Design the plate that two lock bolts enter to hold an indexing table at three stations, 120 degrees apart, within 0.05 degrees and against 200 Nm. It fixes under a turning plate, whose underside is the datum, inside a rim of 132 mm and above a housing floor 6.5 mm down; the turning plate offers M5 threads at 15, 135 and 255 degrees and 8 mm pins at 165 and 345 degrees, all on a 96 mm circle, the pins standing out 6 mm. The bolts rise at −90 degrees on a 55 mm radius and at 90 degrees on 51 mm, their noses 11.9 mm across at 6 mm down, narrowing 8 degrees a side and ending 2 mm down, and the plate must also carry a ring gear (81.9 mm across, with a 75 mm hub on its lowest 2 mm) that springs press down with up to 1,200 N; yearly need 600.

Each bolt gets its own three holes, because the two circles differ by 4 mm. A nose halfway between stations lands on the edge of the other bolt's hole and can't enter.

The plate is 6 mm thick and 130 mm across, which leaves 0.5 mm over the floor. Its holes taper with the noses from 11.9 to 11 mm, so the bolts seat without play, and a 90 degree mouth leads them in. Shared between both bolts, 200 Nm puts 1,887 N on a hole. The seats would wear in soft steel, so I turn the plate from 16MnCr5, case-harden it and grind the tapers afterwards, placed within 0.01 mm.

The bore steps from 82 to 76 mm, and the 2 mm lip below carries the ring gear. Two pins take the torque, 2,080 N each or 41 MPa in shear. Three countersunk M5 only hold the plate up, with their heads inside its thickness.

The model, in FreeCAD:

```python
"""Index plate, underside at z = 0. Its top, at z = 6, lies against the turning plate's underside."""

from math import cos, radians, sin, tan

import FreeCAD as App
import Part
from FreeCAD import Vector

M5 = (5, 0.8)
CLEAR = {M5: 5.5}
SUNK = {M5: 11.2}  # heads to ISO 10642
MOUTH = 0.4
STATIONS = 3
FRONT_LOCK_R = 55
REAR_LOCK_R = 51
TAPER_D = 11.9
TAPER_ANGLE = 8
TAPER_END_D = 11
INDEX_D = 130
INDEX_T = 6
INDEX_CIRCLE = 96
INDEX_PIN_HOLE = 8.02
GEAR_D = 82
GEAR_HUB_D = 76
GEAR_HUB_H = 2


def circle(diameter, count, start=0):
    """Places evenly spaced on a circle."""
    angles = [radians(start + 360 * i / count) for i in range(count)]
    return [Vector(diameter / 2 * cos(a), diameter / 2 * sin(a), 0) for a in angles]


INDEX_SCREWS, INDEX_PINS = circle(INDEX_CIRCLE, 3, 15), circle(INDEX_CIRCLE, 2, 165)
INDEX_HOLES = circle(2 * FRONT_LOCK_R, STATIONS, -90) + circle(2 * REAR_LOCK_R, STATIONS, 90)


def sink(diameter):
    """90 degree countersink, open at z = 0 and pointing up."""
    return Part.makeCone(diameter / 2, 0, diameter / 2)


plate = Part.makeCylinder(INDEX_D / 2, INDEX_T)
plate = plate.cut(Part.makeCylinder(GEAR_HUB_D / 2, INDEX_T))
plate = plate.cut(Part.makeCylinder(GEAR_D / 2, INDEX_T - GEAR_HUB_H, Vector(0, 0, GEAR_HUB_H)))

taper_h = (TAPER_D - TAPER_END_D) / 2 / tan(radians(TAPER_ANGLE))
index_hole = Part.makeCone(TAPER_D / 2, TAPER_END_D / 2, taper_h)
index_hole = index_hole.fuse(Part.makeCylinder(TAPER_END_D / 2, INDEX_T - taper_h, Vector(0, 0, taper_h)))
index_hole = index_hole.fuse(sink(TAPER_D + 2 * MOUTH))
for place in INDEX_HOLES:
    plate = plate.cut(index_hole.translated(place))

screw_hole = Part.makeCylinder(CLEAR[M5] / 2, INDEX_T).fuse(sink(SUNK[M5]))
for place in INDEX_SCREWS:
    plate = plate.cut(screw_hole.translated(place))

for place in INDEX_PINS:
    plate = plate.cut(Part.makeCylinder(INDEX_PIN_HOLE / 2, INDEX_T, place))

result = plate.removeSplitter()
Part.show(result)
```
